- Carries the lamp and circuit board of an optical encoder on a servo motor's rear bracket.
- Datum: the bracket's rear face, z = 0, positive to the rear; angles about the shaft.
- Bracket: bore 24 mm, 2 mm deep, with a bearing beneath; three M2.5 threads at radius 23.5 mm, at 90°, 210° and 330°.
- Turning parts: a 15 mm hub through the middle; a 40 mm glass disc from z = 9 to 10.
- Board: its grating stands 3.2 mm in front of it and needs 0.5 mm to the disc. It has screw holes over the threads and two 2.1 mm locating holes at radius 23.5 mm, at 225° and 315°; 1.6 mm thick.
- Lamp: 4.7 mm across, 6.3 mm long, at radius 17 mm, 270°, shining to the rear; leads leave sideways near its foot.
- Lamp and board must shift together by 0.1 mm to find the disc's tracks.
- The cover leaves 55 mm free across.
- Up to 112 °C; 3,000 a year.

The disc ends at 10, the gap takes 0.5 and the grating 3.2, so the board must lie at z = 13.7. Three posts of that height carry it, and long screws run through them into the bracket.

Posts, pegs and lamp seat come out of one mould, which holds their positions to each other. PBT with 30% glass stays stiff at 112 °C.

The plate is 53.4 mm across and 2 mm thick. Its spigot, 23.8 mm in the 24 mm bore, gives the 0.1 mm of shift each way, and the screw holes, 2.8 mm at their narrowest, allow it. At 1.5 mm long the spigot stays off the bearing.

The 6 mm posts clear the disc by 0.6 mm. Two thinner posts end in 2.08 mm pegs that locate the board. The lamp is glued in a 4.75 mm seat, slotted for its leads. Standing on the plate it ends at 8.3, 0.7 mm short of the disc. All upright walls have 0.6° or 1° of draft.

CAD program (FreeCAD, mm):

```python
"""Encoder base."""

import FreeCAD as App
import Part
from FreeCAD import Vector
from math import cos, radians, sin, tan

EDGE = 0.3  # broken edges
BOND_GAP = 0.05  # glued seats, on the diameter
MOULD_DRAFT = 0.6
CLEARANCE = {2: 2.2, 2.5: 2.8, 3: 3.4, 4: 4.5, 5: 5.5}
REAR_SHOULDER_D = 24
BOARD_T = 1.6
TRACK_R = 17
BASE_D, BASE_BORE, BASE_T, BASE_SPIGOT_L, BASE_PLAY = 53.4, 20, 2, 1.5, 0.2  # play: room to bring the read head onto the tracks
POST_D, POST_H, POST_R, POST_ANGLES = 6, 13.7, 23.5, (90, 210, 330)  # the grating stands 0.5 off the disc
DOWEL_POST_D, DOWEL_D, DOWEL_PLAY, DOWEL_ANGLES = 4, 2.1, 0.02, (225, 315)  # they locate the board on both sides of the read head
LAMP_D = 4.7
HOLDER_D = 7.6
HOLDER_H = 6
HOLDER_SLOT = 2.6


def polar(r, angle):
    return r * cos(radians(angle)), r * sin(radians(angle))


POSTS = [polar(POST_R, a) for a in POST_ANGLES]
DOWELS = [polar(POST_R, a) for a in DOWEL_ANGLES]


def lean(height, angle):
    return abs(height) * tan(radians(angle))


def drafted(radius, height, taper, x=0, y=0, z=0):
    """Round boss that narrows away from its base; a negative height goes down."""
    return Part.makeCone(radius, radius - lean(height, taper), abs(height), Vector(x, y, z), Vector(0, 0, height))


base = drafted(BASE_D / 2, BASE_T, 1)
bosses = [drafted((REAR_SHOULDER_D - BASE_PLAY) / 2, -BASE_SPIGOT_L, 1)]
for x, y in POSTS:
    bosses.append(drafted(POST_D / 2, POST_H - BASE_T, 1, x, y, BASE_T))
for x, y in DOWELS:
    bosses.append(drafted(DOWEL_POST_D / 2, POST_H - BASE_T, 1, x, y, BASE_T))

peg, high = (DOWEL_D - DOWEL_PLAY) / 2, BOARD_T + EDGE
for x, y in DOWELS:
    pin = drafted(peg, high, MOULD_DRAFT, x, y, POST_H)
    rim = [e for e in pin.Edges if abs(e.CenterOfMass.z - POST_H - high) < 1e-4]
    bosses.append(pin.makeChamfer(EDGE, rim))

bosses.append(drafted(HOLDER_D / 2, HOLDER_H - BASE_T, 1, 0, -TRACK_R, BASE_T))
base = base.multiFuse(bosses).removeSplitter()

# the lamp's seat, slotted for its leads
depth = HOLDER_H - BASE_T
seat = drafted((LAMP_D + BOND_GAP) / 2, depth, -MOULD_DRAFT, 0, -TRACK_R, BASE_T)
low = HOLDER_SLOT / 2
top = low + lean(depth, MOULD_DRAFT)
profile = Part.makePolygon([
    Vector(-low, -TRACK_R, BASE_T),
    Vector(low, -TRACK_R, BASE_T),
    Vector(top, -TRACK_R, HOLDER_H),
    Vector(-top, -TRACK_R, HOLDER_H),
    Vector(-low, -TRACK_R, BASE_T),
])
slot = Part.Face(profile).extrude(Vector(0, -HOLDER_D, 0))
base = base.cut(seat.fuse(slot))

base = base.cut(drafted(BASE_BORE / 2, BASE_SPIGOT_L + BASE_T, 1, z=-BASE_SPIGOT_L))
for x, y in POSTS:
    base = base.cut(drafted(CLEARANCE[2.5] / 2 + lean(POST_H, MOULD_DRAFT), POST_H, MOULD_DRAFT, x, y))

result = base.removeSplitter()
Part.show(result)
```
